An advertising monitor hangs from a kiosk's ceiling in a sheet metal box. Design the box's rear panel, which also carries the rear share of the weight. Datum: the ceiling's underside and the box's rear plane, which is vertical.

- Box: 736 mm wide, its underside 452 mm below the ceiling. Two side cheeks end in straight rear edges, and a 1 mm bottom flange runs back to the rear plane. All are welded to this panel.
- Ceiling: three M6 threads 300 mm apart, 13 mm behind the rear plane, reached from below.
- Weight of box and monitor: about 10 kg, centred about 49 mm ahead of the rear plane. The box's front screws are 148 mm ahead of that plane.
- A 400 x 12 mm light bar is taped to the rear, centred, 20 mm above the underside. Its lead enters through a grommet for a 22 mm hole, 60 mm above the underside and 230 mm left of centre.
- 200 a year.

Fixing from below while the box is closed means the screws must lie outside it. So the panel gets one fold: a flange at the top that turns backwards for 24 mm, flat against the ceiling. Three 7.5 mm holes in it leave M6 screws room to find their threads.

The rear screws carry about 60 N together (98 N x (148 - 49) / (148 + 13)), so 1 mm DC01 is enough. It also matches the bottom flange that it is welded to.

The upright part is 736 mm wide and ends on top of that flange, 451 mm below the ceiling. Its rear face stays flat, which the light bar's tape needs. A single 22 mm hole takes the grommet, 30 mm beyond the bar's left end.

The blank is laser-cut and folded, welded to its neighbours, then powder coated.

CAD program (OpenSCAD, mm):

```openscad
// Screen back. Its origin is on the ceiling's underside, midway across the box and 135 mm ahead of its rear plane. y points to the back, and -x is left as seen from the front.

$fn = 96;

GROMMET_HOLE = 22;
LAMP_L = 400;
SCREEN_W = 736;
SCREEN_L = 462;
SCREEN_D = 135;
SCREEN_TILT = 12;
SCREEN_T = 1.0;
SCREEN_LIP = 24;
SCREEN_FOOT = polar(SCREEN_L, SCREEN_TILT - 90);
SCREEN_BOLTS = [for (x = [-300, 0, 300]) [x, SCREEN_D + 13]];
eps = 0.1;

function polar(radius, angle, about = [0, 0]) =
    about + radius * [cos(angle), sin(angle)];

function arc(radius, start, end, about, steps = $fn / 4) =
    [for (k = [0 : steps]) polar(radius, start + (end - start) * k / steps, about)];

// Section of bent sheet, with y across and z up. The bend's inside radius is the sheet's thickness.
module section() {
    bend = [SCREEN_D + SCREEN_T, -2 * SCREEN_T];
    polygon(concat(
        [[SCREEN_D, SCREEN_FOOT[1] + SCREEN_T]],
        arc(SCREEN_T, 180, 90, bend),
        [[SCREEN_D + SCREEN_LIP, -SCREEN_T], [SCREEN_D + SCREEN_LIP, 0]],
        arc(2 * SCREEN_T, 90, 180, bend),
        [[SCREEN_D - SCREEN_T, SCREEN_FOOT[1] + SCREEN_T]]
    ));
}

module back() {
    difference() {
        rotate([90, 0, 90])
            linear_extrude(SCREEN_W, center = true)
                section();

        for (p = SCREEN_BOLTS)
            translate([p[0], p[1], -SCREEN_T - eps])
                cylinder(d = 7.5, h = SCREEN_T + 2 * eps);

        translate([-LAMP_L / 2 - 30, SCREEN_D + eps, SCREEN_FOOT[1] + 60])
            rotate([90, 0, 0])
                cylinder(d = GROMMET_HOLE, h = SCREEN_T + 2 * eps);
    }
}

back();
```
